A ribbed belt turns round work at 318 rpm on a grinder's workhead. Its outer side needs a cover that keeps fingers out. Depths are measured outward from the housing's rear face.

- Spindle pulley: 100 mm in diameter, face at 25 mm. Its 76 mm hub runs out to 42 mm and has two M5 set screws at 37 mm, which must stay within reach.
- Motor pulley: axis 125 mm in front of the spindle's and 19 mm above it. The shaft ends at 28 mm.
- A band of 1.5 mm steel closes the sides and ends at 30 mm. Inside, it follows radii of 62 and 19 mm round the two axes, joined by straight runs. Band and cover come off as one piece.
- The housing has two M5 threads with 30 mm spacers: 62.5 mm forward and 29.2 mm up from the spindle, and 68.3 mm forward and 9.6 mm down.
- Dry abrasive dust. 200 a year.

The cover only has to close the belt's open side, so a flat plate of 1.5 mm DC01 steel is enough. It is laser-cut, which needs no tooling for 200 a year, and painted after the band has been welded on.

The outline has radii of 63.5 and 20.5 mm. That is the band's inside plus its 1.5 mm thickness, so plate and band end flush and can be welded along the edge.

The plate lies from 30 to 31.5 mm. The motor shaft ends at 28 mm and keeps 2 mm of air. The spindle pulley's hub passes through an 80 mm hole with a 2 mm gap all round, too narrow for a finger. Its set screws, at 37 mm, stay outside, so the pulley can be locked with the guard in place.

Two 5.5 mm holes take the M5 screws, which clamp the plate against the spacers.

The part in OpenSCAD (millimetres):

```openscad
// Work guard. The origin is on the spindle's axis, 48 mm inside the housing's rear face;
// outward is -z, forward is -x and up is +y.

$fn = 192;

WORK_PULLEY_HUB = [76, -24];
WORK_MOTOR_AT = [-125, 19];  // from the spindle: along x, and up along y
GUARD_SHEET = 1.5;
GUARD_RADII = [62, 19];
GUARD_BAND = [-78, -54];
CLEARANCE = 5.5;  // M5
WORK_GUARD_SCREWS = [for (a = [155, 188]) polar(69, a)];

function polar(radius, degrees) = radius * [cos(degrees), sin(degrees)];

// The outline round a circle at the origin and another at the point to.
module oval(r0, r1, to) {
    hull() {
        circle(r0);
        translate(to) circle(r1);
    }
}

face = GUARD_BAND[0];

translate([0, 0, face - GUARD_SHEET])
    linear_extrude(GUARD_SHEET)
        difference() {
            oval(GUARD_RADII[0] + GUARD_SHEET, GUARD_RADII[1] + GUARD_SHEET, WORK_MOTOR_AT);
            circle(d = WORK_PULLEY_HUB[0] + 4);
            for (seat = WORK_GUARD_SCREWS)
                translate(seat) circle(d = CLEARANCE);
        }
```
